On top of each propeller of a toy quadcopter stands a bare spigot that should be covered by something smooth to the touch.

- The hub's flat top, 9.2 mm across, is the datum. The spigot on it is 3.8 mm thick and 3.9 mm high, with a groove 0.1 mm deep at 3.1 mm.
- The cap goes on by hand, without tools or glue, and must stay on at about 5,570 rpm and in crashes.
- It may stand up to 7 mm above the hub.
- It must run true, since it turns with the rotor.
- 200,000 a year.

Spin pulls evenly outward on a round cap, so what could throw it off is a crash. Two things hold it: the socket is 0.08 mm tighter than the spigot, and a ring inside it, 0.1 mm proud, clicks into the groove.

Polypropylene suits this. The ring is formed on a plain core and stripped off it, which stretches the ring by about 6% for a moment; a brittle plastic would crack.

The cap is a dome 9.0 mm across and 5.7 mm high, slightly narrower than the hub so that no edge overhangs. The socket is 0.3 mm deeper than the spigot is high, which lets the rim sit down on the hub. A ring-shaped groove from below separates socket and outer skin, so the lower part has even walls of about 0.8 mm.

CAD program (FreeCAD, mm):

```python
"""Hub cap."""

import FreeCAD as App
import Part
from FreeCAD import Vector

SKIN = 0.8
LEAD_IN = 0.3
PROP_HUB_D = 9.2
PROP_HUB_TOP_Z = 140.3
PROP_SPIGOT_D = 3.8
PROP_SPIGOT_L = 3.9
CAP_TOP_Z = 146
CAP_FIT, CAP_RING, CAP_RING_UP = 0.08, 0.1, 3.1  # a ring in the cap clicks into the spigot


def cap_ring(radius, z):
    """The profile's points, upward, where the cap's ring lies in the spigot."""
    return [Vector(radius, 0, z + CAP_RING_UP - 0.5), Vector(radius - CAP_RING, 0, z + CAP_RING_UP), Vector(radius, 0, z + CAP_RING_UP + 0.3)]


rim, bore, high = PROP_HUB_D / 2 - 0.1, (PROP_SPIGOT_D - CAP_FIT) / 2, CAP_TOP_Z - PROP_HUB_TOP_Z

dome = Part.BSplineCurve()
dome.interpolate(
    Points=[Vector(rim, 0, 0), Vector(rim * 0.77, 0, high * 0.66), Vector(0, 0, high)],
    InitialTangent=Vector(-0.05, 0, 1),
    FinalTangent=Vector(-1, 0, 0),
)
inside = Part.makePolygon([
    Vector(0, 0, high),
    Vector(0, 0, PROP_SPIGOT_L + 0.3),
    Vector(bore, 0, PROP_SPIGOT_L + 0.3),
    *cap_ring(bore, 0)[::-1],
    Vector(bore, 0, LEAD_IN),
    Vector(bore + LEAD_IN / 2, 0, 0),
    Vector(bore + SKIN, 0, 0),
    Vector(bore + SKIN + 0.05, 0, high * 0.3),
    Vector(rim - SKIN - 0.25, 0, high * 0.3),
    Vector(rim - SKIN, 0, 0),
    Vector(rim, 0, 0),
])
profile = Part.Face(Part.Wire([dome.toShape()] + inside.Edges))
cap = profile.revolve(Vector(0, 0, 0), Vector(0, 0, 1), 360)

result = cap
Part.show(result)
```
